A grinder's wheel head slides on a column and hangs from a hand-turned screw; this part joins the screw to the sliding housing. Take the housing's top face as zero, with up positive. The housing is 120 mm square with an 80 mm bore, and the column in it rises to -5 mm. The screw has a collar whose top is at -5 mm, then a 15 mm journal, and a locknut at +23 mm. Between collar and nut come a 28 x 9 mm thrust bearing, this part with a 15 x 19 x 10 mm bush, and a second such bearing. A 100 mm dial turns above from +25.5 mm and needs a fixed mark beside it. The load is 600 N upward from the collar. Dust falls from above. Quantity: 300 a year.

Collar and nut leave 10 mm between the bearings, so the part has a wall from +4 to +14 mm with a 19 mm bore for the bush. A 28.2 mm recess on each side locates the bearings and shields them. The 600 N press on a ring of 332 mm², 1.8 MPa, which is little for grey iron.

The load passes to the housing through four M8 screws on a 92 mm square, in a plate 15 mm thick. In the corners they stand clear of a 100 mm boss that rises to 25 mm. The boss matches the dial, leaves 0.5 mm below it, and carries the riveted mark on its rim.

A pilot of 79.95 mm enters the housing's bore by 3 mm. It centres the screw on the column and stays 2 mm above the column's top at the lowest position.

A sand casting gives plate and boss in one. Pilot and seats are turned, and the square is milled to match the housing.

CAD program (build123d, mm):

```python
"""Lift cap."""

from math import degrees
from build123d import *

UP = (0, 0, 1)
DOWN = (0, 0, -1)
RIGHT = (1, 0, 0)
BACK = (0, 1, 0)
ORIGIN, SIDES = (0, 0, 0), (-1, 1)
CUT, BASED = Mode.SUBTRACT, (Align.CENTER, Align.CENTER, Align.MIN)
RUN = 0.05
CLEAR = {4: 4.5, 5: 5.5, 6: 6.6, 8: 9, 10: 11, 14: 15.5}
COUNTERBORE = {4: 8, 5: 9.5, 6: 11, 8: 14}
RIVET_D = 2
RIVET_L = 5
SCALE_T = 0.8
THRUST_D = 28
THRUST_H = 9
THRUST_WALL = 10
FEED_BUSH_D = 19
THRUST_SEAT_D = THRUST_D + 0.2
LIFT_DIAL_D = 100
COLUMN_D = 80
HOUSING_W = 120
HOUSING_H = 243
HOUSING_CORNER = 3
CAP_H = 15
CAP_BOSS_H = 10
CAP_CHAMFER = 0.8
CAP_SCREWS = 92
LIFT_COLLAR_Z = 238
INDEX_RIVETS = 13


def facing(at, way=UP, turn=0):
    """A place whose z axis points the given way."""
    return Plane(at, x_dir=BACK if way[0] else RIGHT, z_dir=way).location * Rot(0, 0, turn)


def corners(length, width, x=0, y=0):
    return [(x + i * length / 2, y + j * width / 2) for i in SIDES for j in SIDES]


def level(points, z):
    return [(x, y, z) for x, y in points]


def span(size, middle=0):
    return middle - size / 2, middle + size / 2


def outline(points):
    """A closed sketch through (u, v), or (u, v, corner radius)."""
    with BuildSketch() as sketch:
        with BuildLine():
            Polyline(*[point[:2] for point in points], close=True)
        make_face()
        for u, v, radius in (point for point in points if len(point) == 3):
            fillet(sketch.vertices().sort_by_distance((u, v, 0))[0], radius)
    return sketch.sketch


def rounded(us, vs, radius):
    return [(us[0], vs[0], radius), (us[1], vs[0], radius), (us[1], vs[1], radius), (us[0], vs[1], radius)]


def prism(points, axis, ends, mode=Mode.ADD):
    """Extrudes an outline along an axis: (y, z) along X, (x, z) along Y, (x, y) along Z."""
    plane, way = {"X": (Plane.YZ, RIGHT), "Y": (Plane.XZ, BACK), "Z": (Plane.XY, UP)}[axis]
    extrude(Pos(Vector(way) * ends[0]) * (plane * outline(points)), ends[1] - ends[0], dir=way, mode=mode)


def lathe(points, edge=0.0, at=Location(), mode=Mode.ADD):
    """Revolves an anticlockwise (r, z) outline; edge chamfers its square outer corners."""
    profile = []
    for before, point, after in zip([points[-1], *points], points, [*points[1:], points[0]]):
        here = Vector(point[:2])
        a, b = here - Vector(before[:2]), Vector(after[:2]) - here
        square = a.normalized().cross(b.normalized()).Z > 0.99
        if edge and square and len(point) == 2 and point[0] and min(a.length, b.length) > 2 * edge:
            profile += [tuple(here - a.normalized() * edge)[:2], tuple(here + b.normalized() * edge)[:2]]
        else:
            profile.append(point)
    revolve(at * (Plane.XZ * outline(profile)), Axis.Z.located(at), mode=mode)


def steps(start, *lands, bore=0):
    """The outline of a stepped shaft from z = start; each land is (diameter, z of its end)."""
    points, z = [(bore / 2, start)], start
    for d, end in lands:
        points += [(d / 2, z), (d / 2, end)]
        z = end
    return [*points, (bore / 2, z)]


def bosses(d, length, places=(ORIGIN,), way=UP, mode=Mode.ADD):
    with Locations(*[place if isinstance(place, Location) else facing(place, way) for place in places]):
        Cylinder(d / 2, length, align=BASED, mode=mode)


def holes(d, depth, places=(ORIGIN,), way=DOWN):
    bosses(d, depth, places, way, CUT)


def counterbored(d, sunk, depth, places=(ORIGIN,), way=DOWN):
    holes(CLEAR[d], depth, places, way)
    holes(COUNTERBORE[d], sunk, places, way)


def index_rivets(d):
    """The two rivets of an index plate on a round of diameter d, pointing inward."""
    return [Rot(0, 0, side * degrees(INDEX_RIVETS / d)) * facing((0, -d / 2 - SCALE_T, 0), BACK) for side in SIDES]


LIFT_INDEX = Pos(0, 0, CAP_H + CAP_BOSS_H - 4.5)

wall = LIFT_COLLAR_Z + THRUST_H - HOUSING_H
with BuildPart() as cap:
    prism(rounded(span(HOUSING_W), span(HOUSING_W), HOUSING_CORNER), "Z", (0, CAP_H))
    chamfer(cap.edges().filter_by(Plane.XY), CAP_CHAMFER)
    bosses(LIFT_DIAL_D, CAP_H + CAP_BOSS_H)
    lathe(steps(-3, (COLUMN_D - RUN, 1)), 0.5)  # pilot
    holes(FEED_BUSH_D, CAP_H + CAP_BOSS_H, way=UP)
    holes(THRUST_SEAT_D, CAP_H, [(0, 0, wall)])
    holes(THRUST_SEAT_D, CAP_H, [(0, 0, wall + THRUST_WALL)], UP)
    counterbored(8, 8.5, CAP_H, level(corners(CAP_SCREWS, CAP_SCREWS), CAP_H))
    holes(RIVET_D, RIVET_L + 1, [LIFT_INDEX * place for place in index_rivets(LIFT_DIAL_D)])

result = cap.part
```
